The operator of a benchtop pipetting robot works it through six keys under a skin that is splashed and wiped with 70% alcohol. The skin lies in a recess 129.4 x 26.4 mm and 0.25 mm deep, on a spacer 122 x 17 mm, with a land about 3 mm wide around that. From the centre, switches sit at x −52, y ±5.2 (up, down), and on the centreline at x −32 (left), −22.5 (right), 19 (start) and 49.5 (power); their stems stand 0.2 mm above the recess floor and travel 0.25 mm at 2.5 N. Indicator lamps lie 4.5 mm right of and above the start and power switches. Keys must be found by touch, and 400 skins are needed a year.

Alcohol creeps in at any edge, so the skin is one unbroken sheet with no holes for keys or lamps. PET stands the cleaning and flexes without cracking. At 0.254 mm it lies flush in the recess, and at 129 x 26 mm it reaches over the spacer onto the land, where it is glued all round.

The keys are formed hot, 0.5 mm high with 45° sides, and the outline is trimmed afterwards. The embossing gives the finger an edge to feel. It also lifts the film 0.3 mm clear of the stems, so a resting skin doesn't hold a switch down. A press thus moves 0.55 mm in all.

Four arrow shapes, 10.6 mm wide over their rounded corners, point their own way. Start and power are 14 mm squares. Over each lamp a raised dot, 2.6 mm across, is left unprinted so that light shines through.

CAD program (CadQuery, mm):

```python
"""Keypad film. One unbroken skin; the lamps shine through its dots, which are left unprinted."""

import cadquery as cq

FILM = (129, 26, 0.254)
EMBOSS = 0.5
ARROWS, ARROW = [(-52, 5.2, 0), (-52, -5.2, 180), (-32, 0, 90), (-22.5, 0, -90)], (13, 7.5, 2.2)
SQUARES, SQUARE, LAMP, LAMP_D, LAMP_RISE = [(19, 0), (49.5, 0)], 14, 4.5, 2.6, 0.3


def key_faces():
    wide, high, base = ARROW
    corners = [(-wide / 2, -base), (wide / 2, -base), (0, high - base)]
    arrow = cq.Sketch().polygon(corners + corners[:1]).vertices().fillet(1).reset()
    square = cq.Sketch().rect(SQUARE, SQUARE).vertices().fillet(2).reset()
    return [arrow.moved(cq.Location((x, y, 0), (0, 0, 1), turn)) for x, y, turn in ARROWS] + [
        square.moved(cq.Location((x, y, 0))) for x, y in SQUARES
    ]


def embossed(top, root):
    """The keys up to that height, with a dot over each lamp; their slopes run on by root below."""
    keys = (
        cq.Workplane("XY", origin=(0, 0, top - EMBOSS - root))
        .placeSketch(*key_faces())
        .extrude(EMBOSS + root, taper=45)
    )
    dots = (
        cq.Workplane("XY", origin=(0, 0, top - root))
        .pushPoints([(x + LAMP, y + LAMP) for x, y in SQUARES])
        .circle(LAMP_D / 2)
        .extrude(LAMP_RISE + root, taper=45)
    )
    return keys.union(dots)


long, wide, thick = FILM
film = cq.Workplane("XY").rect(long, wide).extrude(thick).edges("|Z").fillet(3)
film = film.union(embossed(EMBOSS + thick, 0))
film = film.cut(embossed(EMBOSS, thick / 2))

result = film
```
